This piece carries a thin 305 mm disc on a motor shaft at 1,200 rpm, driven with 12 mN m. The shaft end is 6.35 mm across and 16 mm long beyond an 8 mm shoulder, with a flat 5.55 mm across on its last 8 mm. Measured from the shoulder, the disc's front face must run at 5.5 mm, with a fixed mask only 3 mm ahead of it, and a fixed bracket stands at 20 mm. The disc is 0.8 mm thick, with a 16 mm bore and three 3.4 mm holes on a 12 mm radius, and is clamped under a 2 mm washer by M3 screws with 2.4 mm heads. The set is assembled by hand from the rear; 300 a year.

With 3 mm between disc and mask, the disc must run true. The hub is turned from brass, with bore, spigot and disc seat cut in one chucking so that they share one axis. The bore is 6.37 mm. On 16 mm of shaft, 0.02 mm of play lets the disc's rim move by less than 0.2 mm.

The flange is 34 mm across and 5.5 mm thick. Its front seats on the shaft's shoulder, which sets the disc's position without measuring. A 15.96 mm spigot centres the disc, and three tapped M3 holes through the flange take the clamp screws.

An M4 set screw goes through the spigot 6.5 mm behind the seat. There it meets the middle of the shaft's flat, clears the washer and screw heads, and can be reached from the rear between two of them. The spigot is 11 mm long and ends 3.5 mm short of the bracket.

The model, in FreeCAD:

```python
"""Hub. Z = 0 is the disc's seat and +Z points to the rear; the shaft's shoulder lies at Z = -5.5."""

import math

import FreeCAD as App
import Part
from FreeCAD import Vector

FLANGE_D, FLANGE_T, SPIGOT_D, SPIGOT_L, SPIGOT_PLAY = 34, 5.5, 16, 11, 0.04
HUB_SCREWS = 3
HUB_SCREW_R = 12
HUB_SET_Z = 6.5
HUB_PLAY = 0.02
MOTOR_SHAFT = 6.35

flange = Part.makeCylinder(FLANGE_D / 2, FLANGE_T, Vector(0, 0, -FLANGE_T))
spigot = Part.makeCylinder((SPIGOT_D - SPIGOT_PLAY) / 2, SPIGOT_L)
hub = flange.fuse(spigot)

bottom = -FLANGE_T - 1
length = FLANGE_T + SPIGOT_L + 2
holes = [Part.makeCylinder((MOTOR_SHAFT + HUB_PLAY) / 2, length, Vector(0, 0, bottom))]
for i in range(HUB_SCREWS):
    angle = math.radians(90 + i * 360 / HUB_SCREWS)
    position = Vector(HUB_SCREW_R * math.cos(angle), HUB_SCREW_R * math.sin(angle), bottom)
    holes.append(Part.makeCylinder(3 / 2, length, position))  # M3
set_screw = Part.makeCylinder(4 / 2, SPIGOT_D, Vector(0, 0, HUB_SET_Z), Vector(0, -1, 0))  # M4

result = hub.cut(holes).cut(set_screw).removeSplitter()
Part.show(result)
```
